The nut of a 6 mm lead screw pushes a sliding plate in a wafer prealigner, and a holder, 200 a year, must join the two in a clean, dry room. Seen from the screw's axis, the plate's end face spans heights of 0.5 to 8.5 mm, less a groove 8 mm wide and 3.2 mm deep in the underside that lets the screw pass, and has M3 threads, 7 mm deep, 17 mm to each side at a height of 4.5 mm; the nut is 14 mm long, with a body 10 mm across and a flange 22 x 12 x 3 mm that takes two M2.5 screws 16 mm apart. The push peaks at 0.024 N m x 2π x 0.27 / 0.001 m = 41 N in either direction, and at the end of the stroke the drive's bearing cap comes within 21 mm of the plate's end face.

Length along the screw is the tight size: 21 mm must hold the holder and a 14 mm nut. A plain plate 6 mm thick leaves 1 mm at the end of the stroke.

The nut's flange lies on the outer face with its body pointing toward the drive. The holder then needs only a 7 mm hole, which clears the screw by 0.5 mm all round, and the flange has metal behind it. Its M2.5 threads run through the full 6 mm.

The plate's screws sit 17 mm to each side and the nut's 8 mm, so a pull bends the holder by 41 / 2 x 9 = 185 N mm. Beside the 7 mm hole, 9.5 mm of height gives 9.5 x 6² / 6 = 57 mm³, so the stress is about 3 MPa.

The outline is 42 x 16.5 mm and ends level with the plate's top. It is profiled and drilled from one side in 6061-T6, then anodised.

CAD program (CadQuery, mm):

```python
"""Shift nut holder. The origin lies on the lead screw, in the face that meets the shift plate."""

import cadquery as cq

SIDES = (-1, 1)
CLEAR = {2: 2.2, 2.5: 2.7, 3: 3.4, 4: 4.5}
DECK_MID, DECK_T = 96, 6
DECK_Z = DECK_MID - DECK_T / 2
RAIL_9 = dict(w=9, h=6.5, pitch=20, sink=3.5, top=10, gap=2, wide=20, long=28.9, along=10, across=15, deep=3)
BLOCK_W = 28
SCREW_D = 6
NUT_SCREWS = 16
HOLDER_T = 6
SCREW_HOLE = SCREW_D + 1
HOLDER_HALF = 8
HOLDER_EAR = 4
SHIFT_T = 8
SHIFT_LEDGE = 3.5
SHIFT_Z = DECK_Z - RAIL_9["top"] - SHIFT_LEDGE
SHIFT_SCREW_Z = DECK_Z - BLOCK_W / 2
SHIFT_HOLDER_Y = 17

rise = SHIFT_Z - SHIFT_SCREW_Z
top = rise + SHIFT_T

result = (
    cq.Workplane("YZ")
    .moveTo(0, (top - HOLDER_HALF) / 2)
    .rect(2 * (SHIFT_HOLDER_Y + HOLDER_EAR), top + HOLDER_HALF)
    .moveTo(0, 0)
    .circle(SCREW_HOLE / 2)
    .pushPoints([(s * NUT_SCREWS / 2, 0) for s in SIDES])
    .circle(2.5 / 2)
    .pushPoints([(s * SHIFT_HOLDER_Y, rise + SHIFT_T / 2) for s in SIDES])
    .circle(CLEAR[3] / 2)
    .extrude(-HOLDER_T)
)
```
